Cover for the spinning laser scanner on a robot vacuum. It also serves as a feeler: a rail too low for the robot pushes it back and trips a switch.

Datum: the scanner's axis, z from the floor, y towards the tail.

- Rotor: radius 33 up to z 91.5, top at z 93.5. The beam leaves at z 83.5 and should see nearly all round. Laser and camera look out side by side, 13 to either side of the axis.
- Four fixed bosses, 4.8 across, on radius 50 at 45° to the axes. Between the scanner's mounts, which end at z 66, and shoulders at z 68.25 they leave room for guides.
- Travel: 1.5 aft, with stops at both ends.
- Return spring: 4.5 across, along y at z 70.5, from the cover at y 38.8 to a fixed seat at y 56.8; about 4 N.
- Switch lever: to be pressed at x 18, y 41, below the deck at z 73.
- Deck hole: 80.6 across.
- A disc 72 × 0.5 lies flush in the top, at z 97.5.
- Knocks: a 3.5 kg robot at 0.3 m/s.
- 200,000 a year.

The cover must let the beam out and still take a knock at its top, so the posts between its windows decide the material. I use PC-ABS, injection moulded, for toughness in thin posts.

Three windows, 9 mm high, leave three posts, each about 12.5° wide as seen from the axis. Each post blocks first one and then the other of laser and camera, so six gaps take about 75° out of every turn. That falls short of nearly all round: the robot must fill the gaps with scans taken as it drives and turns. The two rear windows end parallel to x at the front posts, so that each side core can pull straight out.

The wall is 2.5 mm. Inside, 2.7 mm remain beside the rotor, and 1.2 mm after the 1.5 mm travel. The roof clears the rotor by 1.5 mm.

Four ears, 2 mm thick, run between scanner and shoulders with 0.25 mm of play in all. Their slots are 5.1 mm wide and 6.35 mm long, so the bosses guide the cover and stop it both ways. At the rear, an upright tab seats the spring, a floor runs under it, and a 1.5 mm rib reaches out to the switch lever.

The part in CadQuery (millimetres):

```python
"""Turret."""

import math
import cadquery as cq

THIN = 1.5
GAP = 0.3
DRAFT = 0.6  # on walls
BIG, SMALL = 2.9, 2.2  # thread-forming screws
BOSS = {BIG: 6, SMALL: 4.8}
DECK_Z = 73
TURRET_Z = 97.5
TURRET_R = 38.5
TURRET_WALL = 2.5
CAP_D = 72
CAP_T = 0.5
TURRET_WINDOW, TURRET_WINDOW_Z, TURRET_WINDOWS = (61.6, 9), 83.5, (30, 150, 270)
TURRET_TRAVEL = 1.5
TURRET_EAR_Z = (66.1, 68.1)
TURRET_SPRING_Y = (38.8, 56.8)
TURRET_FINGER = (18, 41)
LIDAR_SCREW_R = 50


def polar(r, angle, centre=(0, 0)):
    return centre[0] + r * math.cos(math.radians(angle)), centre[1] + r * math.sin(math.radians(angle))


def oblong(width, length, radius, at=(0, 0)):
    return cq.Sketch().push([at]).rect(width, length).reset().vertices().fillet(radius).reset()


def block(x, y, z0, z1, draft=DRAFT):
    """A drafted rib or pad between two x and two y."""
    return (
        cq.Workplane("XY", origin=(sum(x) / 2, sum(y) / 2, z0))
        .rect(x[1] - x[0], y[1] - y[0])
        .extrude(z1 - z0, taper=draft)
    )


def about(width, centre=0):
    return centre - width / 2, centre + width / 2


LIDAR_SCREWS = [polar(LIDAR_SCREW_R, 45 + 90 * k) for k in range(4)]


def window_core(side):
    """The way that the mould takes out of a rear window, to that side."""
    front = polar(TURRET_R, TURRET_WINDOWS[0] - math.degrees(math.asin(TURRET_WINDOW[0] / 2 / TURRET_R)))[1]
    plane = cq.Plane(origin=(0, front + TURRET_R, TURRET_WINDOW_Z), xDir=(0, 1, 0), normal=(side, 0, 0))
    return cq.Workplane(plane).placeSketch(oblong(2 * TURRET_R, TURRET_WINDOW[1], 4)).extrude(80, taper=-DRAFT)


def turret_window(angle):
    """The rear windows end parallel to x at the front posts"""
    side = round(math.cos(math.radians(angle)))
    window = (
        cq.Workplane("YZ", origin=(12, 0, TURRET_WINDOW_Z))
        .placeSketch(oblong(TURRET_WINDOW[0] + 10 * abs(side), TURRET_WINDOW[1], 3, (-5 * side, 0)))
        .extrude(80 - 12, taper=-DRAFT)
        .rotate((0, 0, 0), (0, 0, 1), angle)
    )
    return window.intersect(window_core(side)) if side else window


def make_turret():
    """The laser's cover. A rail that is too low pushes it aft, against its spring and onto a switch."""
    (low, high), inner = TURRET_EAR_Z, TURRET_R - TURRET_WALL
    turret = (
        cq.Workplane("XZ")
        .polyline([
            (0, TURRET_Z - CAP_T),
            (CAP_D / 2 + 0.1, TURRET_Z - CAP_T),
            (CAP_D / 2 + 0.1, TURRET_Z),
            (CAP_D / 2 + 0.9, TURRET_Z),
            (TURRET_R - 0.3, TURRET_Z - 1.6),
            (TURRET_R, low),
            (0, low),
        ])
        .close()
        .revolve(360, (0, 0, 0), (0, 1, 0))
    )

    # Slotted ears, the spring's seat and floor, and the finger on the switch
    arm = block((inner, LIDAR_SCREW_R), about(9), low, high, 0)
    for k in range(4):
        turret = turret.union(arm.rotate((0, 0, 0), (0, 0, 1), 45 + 90 * k))
    screws = cq.Workplane("XY", origin=(0, -TURRET_TRAVEL / 2, low)).pushPoints(LIDAR_SCREWS)
    ears = (
        screws.rect(BOSS[SMALL] + 4.4, BOSS[SMALL] + TURRET_TRAVEL + 4.4)
        .extrude(high - low)
        .edges("|Z")
        .fillet(4)
    )
    slots = (
        screws.rect(BOSS[SMALL] + 0.3, BOSS[SMALL] + TURRET_TRAVEL + 0.05)
        .extrude(high - low)
        .edges("|Z")
        .fillet(BOSS[SMALL] / 2)
    )
    turret = (
        turret.union(ears)
        .cut(slots)
        .union(block(about(7), (inner, TURRET_SPRING_Y[1] - 3), low, high, 0))
        .union(block(about(6), (inner, TURRET_SPRING_Y[0] + 0.05), low, DECK_Z - GAP))
        .union(block(about(THIN, TURRET_FINGER[0]), (30, TURRET_FINGER[1]), low, DECK_Z - 1))
    )

    bore = cq.Workplane("XY", origin=(0, 0, low)).circle(inner).extrude(TURRET_Z - 2.5 - low, taper=DRAFT)
    turret = turret.cut(bore)
    for angle in TURRET_WINDOWS:
        turret = turret.cut(turret_window(angle))
    return turret


result = make_turret()
```
